This ring closes the top of a small round robot and carries its touch screen. Levels count from the body's top edge, bearings from the front, counter-clockwise as seen from above.

- Body: outer radius 30.4 mm, bore radius 28.8 mm. Ledges to catch on lie at −7.8 mm, over 5 mm wide flutes, at 35°, 112°, 248° and 325°.
- Body notches to close: 9.5 mm wide at the rear, over a socket whose top is at −2.8 mm; 4.3 mm wide at 158°, over a button whose top is at −3.2 mm. Round them the body's outside is cut flat, 29.7 mm from the axis at the socket and 29.8 mm at the button.
- Screen module: 38 mm across, from −1.5 to +0.7 mm; its glass stands 0.9 mm higher. An 8 mm wide cable leaves at the rear, 18 to 20.6 mm from the axis.
- Foam ring under the module: 31 mm bore, squeezed to 0.55 mm.
- Cover ring: radius 25.6 mm, 1.4 mm thick, lies at +0.7 mm. Its underside has a 0.5 mm pip at radius 19.8 mm.
- Main board below: a socket on it reaches up to −3.2 mm under the screen's nest.

A hand leans on it with 100 N. A repairer must get it off. Yearly need: 20,000.

The hand should meet this ring before the glass. Its land therefore stands at +3.3 mm, 1.7 mm above the glass, and a 45° chamfer runs from there down to the body's edge.

Moulded ABS gives the ring, the screen's nest and the snap hooks in one piece. Four hooks, 1 mm thick and 8 mm long, bend 0.49 mm on entry: 1.5 × 1 × 0.49 / 8² = 1.1 % strain. Their catches slope by 45°, because the rim must come off: the friction of ABS on the body's ABS is 0.6 to 0.78, and tan 45° is 1. At 25° the tangent is only 0.47, so they would jam when pulled and might break. An arm takes 2.2 N to bend, so each catch lets go at about 9 to 18 N.

The nest has 0.15 mm of room round the module and a 1 mm floor for the foam. A rebate 0.55 mm deep clears the cover's pip. Two tabs close the body's notches.

The cable needs a 9 × 8 mm window through the nest. A corner of it is the weak point: by estimate it yields from about 120 N, only 1.2 times the load.

The model, in CadQuery:

```python
"""Top rim. Heights count from the ground, so the body's top edge is z = 69.7; the front is -y, and bearings turn toward +x."""

import math
import cadquery as cq

DRAFT = 1.0  # deg, walls
HEIGHT = 73
BODY_TOP = 69.7
BODY_TOP_R = 30.4
BORE_R = 28.8  # the body's upper bore
LAND_R, RECESS_R = 27.1, 25.8
SURROUND_Z = 70.4
SURROUND_GATE_R, GATE_REBATE = 19.8, (0.8, 0.55)  # the gate under the surround lies in a rebate of the rim, so much wider and so deep
DISPLAY_D = 38
DISPLAY_T = 2.2
PAD_GAP = 0.55
PAD_BORE = 31
DISPLAY_Z = SURROUND_Z - DISPLAY_T
RIM_HOOKS, RIM_HOOK_W, RIM_CATCH_Z, RIM_BARB = (35, 112, 248, 325), 4, 61.9, 0.45
RIM_HOOK_T, RIM_CATCH_SLOPE = 1, 45
LUG_Z = 61
LUG_T = 1.6
USB_W = 8.94
USB_H = 3.26
USB_FLAT = 29.7
BUTTON_BEARING, BUTTON_W, BUTTON_H = 158, 3.8, 2.8
DISH_FLAT = 29.8
BOARD_T = 1
MAIN_BOARD_Z = LUG_Z + LUG_T
MAIN_TOP = MAIN_BOARD_Z + BOARD_T


def tan(degrees):
    return math.tan(math.radians(degrees))


def block(xs, ys, start, end, draft=0.0, bearing=0):
    """A rectangular rib or pocket from level start to level end; xs and ys hold at the start, and it narrows by the draft."""
    return (
        cq.Workplane("XY", origin=(0, 0, start))
        .center(sum(xs) / 2, sum(ys) / 2)
        .rect(abs(xs[1] - xs[0]), abs(ys[1] - ys[0]))
        .extrude(end - start, taper=draft)
        .rotate((0, 0, 0), (0, 0, 1), bearing)
    )


def turned(*points):
    """A profile of (radius, height) revolved about the z axis."""
    return cq.Workplane("XZ").polyline(points).close().revolve(360, (0, 0, 0), (0, 1, 0))


RIM_CREST_Z = RIM_CATCH_Z + 0.02 - (RIM_BARB + 0.1) * tan(RIM_CATCH_SLOPE)

under, seat, nest = SURROUND_Z - 1.1, DISPLAY_Z - PAD_GAP, DISPLAY_D / 2 + 0.15
rebate_r, rebate_z = SURROUND_GATE_R + GATE_REBATE[0], SURROUND_Z - GATE_REBATE[1]
skirt, arm, barb, crest = BORE_R - 0.08, BORE_R - 0.1, BORE_R + RIM_BARB, RIM_CREST_Z
rim = turned(
    (BODY_TOP_R, BODY_TOP), (LAND_R, HEIGHT), (RECESS_R, HEIGHT), (RECESS_R - 0.05, SURROUND_Z), (rebate_r + 0.1, SURROUND_Z), (rebate_r, rebate_z),
    (nest + 0.3, rebate_z), (nest, rebate_z - 0.3), (nest, seat), (PAD_BORE / 2, seat), (PAD_BORE / 2, seat - 1), (nest + 1.1, seat - 1),
    (nest + 1.1, under - 1.6), (nest + 4.5, under), (26.6, under), (26.65, 70),
    (27.7, 70), (27.75, 68), (skirt - 0.2, 68), (skirt, 68.4), (skirt, BODY_TOP),
)
rim = rim.edges(">Z").fillet(0.25)

# hooks spring from gaps in the skirt: 8 mm arms bend 0.5 mm, a strain of 1.1%; the catches slope by 45 degrees, steep enough to let go when the rim is pulled
hook = (
    cq.Workplane("XZ")
    .polyline([
        (arm - RIM_HOOK_T, BODY_TOP), (arm + 0.2, BODY_TOP), (arm, BODY_TOP - 0.3), (arm, RIM_CATCH_Z + 0.02), (barb, crest), (barb, crest - 0.2),
        (arm - 0.1, crest - 1.4), (arm - RIM_HOOK_T + 0.1, crest - 1.4),
    ])
    .close()
    .extrude(RIM_HOOK_W / 2, both=True)
)
for bearing in RIM_HOOKS:
    rim = rim.cut(block((-RIM_HOOK_W / 2 - 1, RIM_HOOK_W / 2 + 1), (-29.5, -27.2), 67, BODY_TOP, bearing=bearing))
    rim = rim.union(hook.rotate((0, 0, 0), (0, 0, 1), bearing - 90))
rim = rim.cut(turned((barb, RIM_CATCH_Z - 2), (barb + 1, RIM_CATCH_Z - 2), (barb + 1, RIM_CATCH_Z), (barb, RIM_CATCH_Z)))

# tabs that close the body's notches
rim = rim.union(block((-USB_W / 2 - 0.15, USB_W / 2 + 0.15), (27.6, USB_FLAT - 0.1), BODY_TOP, MAIN_TOP + USB_H + 0.15, DRAFT))
rim = rim.union(block((-BUTTON_W / 2 - 0.1, BUTTON_W / 2 + 0.1), (0.05 - DISH_FLAT, -28.2), BODY_TOP, MAIN_TOP + BUTTON_H + 0.3, DRAFT, BUTTON_BEARING))

# way for the display's flat cable
cable_way = (
    cq.Workplane("XY", origin=(0, 18, SURROUND_Z))
    .placeSketch(cq.Sketch().rect(9, 8).vertices().fillet(1))
    .extrude(seat - 1 - SURROUND_Z, taper=DRAFT)
)
rim = rim.cut(cable_way)

result = rim
```
